On top of a driverless forklift's post, a navigation sensor looks out through the head's sloping roof panel, which falls 40° toward the nose from a ridge. At the ridge the panel is joined to a level hood of 2 mm sheet, 200 mm wide with both upper edges chamfered by 19 mm, and 98 mm down the slope to a front plate that stands square to it; the sensor, lowered in from above, is an octagon 90 mm wide and 83.5 mm long, centred 54 mm down the slope, with a lip 48 mm wide that reaches 102 mm down. It carries no load, works indoors and is in plain view; 200 a year.

The panel continues the hood's outline, so it has the same section: 200 mm wide, with two 45° bends that form the 19 mm chamfers. It is 2 mm DC01 like the hood, which makes the edge welds simple; it is laser cut, folded, welded and powder coated.

At the ridge the sheet is held back 0.7 mm, and 7.6 mm at the chamfers' lower edges. The square-cut edges of both sheets then touch on the inside, and the open side takes the weld.

The cut-out follows the sensor with about 1 mm of gap, 92 mm at its widest. Because the lip reaches past the panel's end, the cut-out is open at the front, 50 mm wide. Two 7 mm holes and a short slit on each side complete it.

The part in CadQuery (millimetres):

```python
"""Head visor, as it stands on the truck: the origin is on the floor, 1735 below the ridge and 27 behind it, and the nose points to -y."""

import math
import cadquery as cq

COVER = 2
HEAD_HALF = 100
HEAD_TOP = 1735
HEAD_CHAMFER = 19
HEAD_RIDGE = -27
HEAD_TILT = 40
VISOR = 100
LIDAR_AT = -54


def mirrored(half):
    """An outline from its +x half."""
    return half + [(-x, y) for x, y in reversed(half)]


def mitre(depth):
    """How far from the ridge a sheet ends, so far under the top."""
    return (depth + COVER) * math.tan(math.radians(HEAD_TILT / 2))


# The visor is drawn flat, with its top on XY and the ridge along x, and tilted at the end
bend = COVER * math.tan(math.radians(22.5))
skew = COVER / math.sqrt(2)
section = mirrored([
    (HEAD_HALF - HEAD_CHAMFER - bend, -COVER),
    (HEAD_HALF - skew, -HEAD_CHAMFER - skew),
    (HEAD_HALF, -HEAD_CHAMFER),
    (HEAD_HALF - HEAD_CHAMFER, 0),
])
visor = (
    cq.Workplane("XZ", origin=(0, -mitre(0), 0))
    .polyline(section).close()
    .extrude(VISOR - COVER - mitre(0))
    .edges("|Y and >>Z[-2]").fillet(COVER)
    .edges("|Y and >Z").fillet(2 * COVER)
)

# the folded sides are mitred at the ridge, up to the bend
flap = HEAD_CHAMFER * math.sqrt(2) - 2 * bend
wedge = (
    cq.Workplane(cq.Plane(origin=(HEAD_HALF, 0, -HEAD_CHAMFER), xDir=(-1, 0, 1), normal=(1, 0, 1)))
    .polyline([(0, mitre(0)), (flap, mitre(0)), (0, mitre(HEAD_CHAMFER))]).close()
    .extrude(2 * COVER, both=True)
)
visor = visor.cut(wedge).cut(wedge.mirror("YZ"))

opening = mirrored([
    (25, -VISOR),
    (25, LIDAR_AT - 42),
    (46, LIDAR_AT - 22),
    (46, LIDAR_AT + 22),
    (25, LIDAR_AT + 43),
])
visor = (
    visor.copyWorkplane(cq.Workplane("XY"))
    .polyline(opening).close().cutBlind(-COVER)
    .pushPoints([(-42, -16), (42, -16)]).hole(7, COVER)
    # a slit on each side of the lidar
    .pushPoints([(-45, LIDAR_AT - 28), (45, LIDAR_AT - 28)]).rect(2, 24).cutBlind(-COVER)
)

result = visor.rotate((0, 0, 0), (1, 0, 0), HEAD_TILT).translate((0, HEAD_RIDGE, HEAD_TOP))
```
